Design the left wall of the sealed middle compartment of a robot chassis. Measured from the floor and from midway between the axles, it stands on a steel floor sheet at z = 141 mm, between end walls with inner faces at x = -138 and 250; those corners are folded at 2 mm inside radius. Above it runs a frame tube, underside at z = 397.5, which brings down up to 1 kN of payload on this stretch. A battery 230 mm wide and 146 high, from x = -84 to 146, lies on the floor and sticks out through this wall. A pan welded to the wall's outside, over x = -90 to 170 and up to z = 294, covers that end and closes the opening. 150 a year, used outdoors.

This wall is also the web that holds up the frame tube, so it fills the full height and is welded all round. I cut it from 2 mm DC01 by laser; it stays flat.

The battery passes through a notch from x = -85 to 147, open at the bottom and reaching z = 289. That is 1 mm of play on each side and 2 mm above. A strip 108.5 mm deep remains over the notch. Even with the whole 1 kN at mid-opening, the bending is 1,000 x 232 / 4 = 58 N m. Over a section modulus of 2 x 108.5² / 6 = 3,900 mm³ that is 15 MPa, so no stiffener is needed.

The two lower outer corners have a 3 mm radius, to clear the folded corners of the floor sheet. The notch's upper corners have the same radius.

The part in build123d (millimetres):

```python
"""Left tub side."""

from build123d import *

TUBE = 25
LOW_Z = 126.5
TOP_Z = 410
FLOOR_Z = LOW_Z + TUBE / 2
UNDER_Z = TOP_Z - TUBE / 2
END_X = 617.5
CROSS_X = (-END_X, -152.5, 264.5, END_X)  # the frame's upper cross tubes; the end walls lie against the middle two
PLATE = 2
TUB_X = (CROSS_X[1] + TUBE / 2, CROSS_X[2] - TUBE / 2)
TUB_FLOOR = FLOOR_Z + PLATE
BATTERY_X = (-84, 146)
BATTERY_H = 146
BATTERY_WAY = (BATTERY_X[0] - 1, BATTERY_X[1] + 1)


def outline(*corners):
    """A polygon; a third number on a corner is its radius."""
    with BuildSketch(mode=Mode.PRIVATE) as shape:
        turn = sum(a[0] * b[1] - a[1] * b[0] for a, b in zip(corners, corners[1:] + corners[:1]))
        Polygon(*[c[:2] for c in (corners if turn > 0 else corners[::-1])], align=None)
        for u, v, radius in (c for c in corners if len(c) == 3):
            fillet(shape.vertices().sort_by_distance((u, v, 0))[0], radius)
    return shape.sketch


def tub_side(*cable_way):
    """Sized in the chassis' x and z. The battery passes through its notch."""
    front, rear, bay, top = TUB_X[0] + PLATE, TUB_X[1] - PLATE, BATTERY_WAY, TUB_FLOOR + BATTERY_H + 2
    with BuildPart() as plate:
        with BuildSketch():
            add(outline((front, TUB_FLOOR, 3), (bay[0], TUB_FLOOR), (bay[0], top, 3), (bay[1], top, 3), *cable_way, (bay[1], TUB_FLOOR), (rear, TUB_FLOOR, 3), (rear, UNDER_Z), (front, UNDER_Z)))
        extrude(amount=PLATE)
    return plate.part


result = tub_side()
```
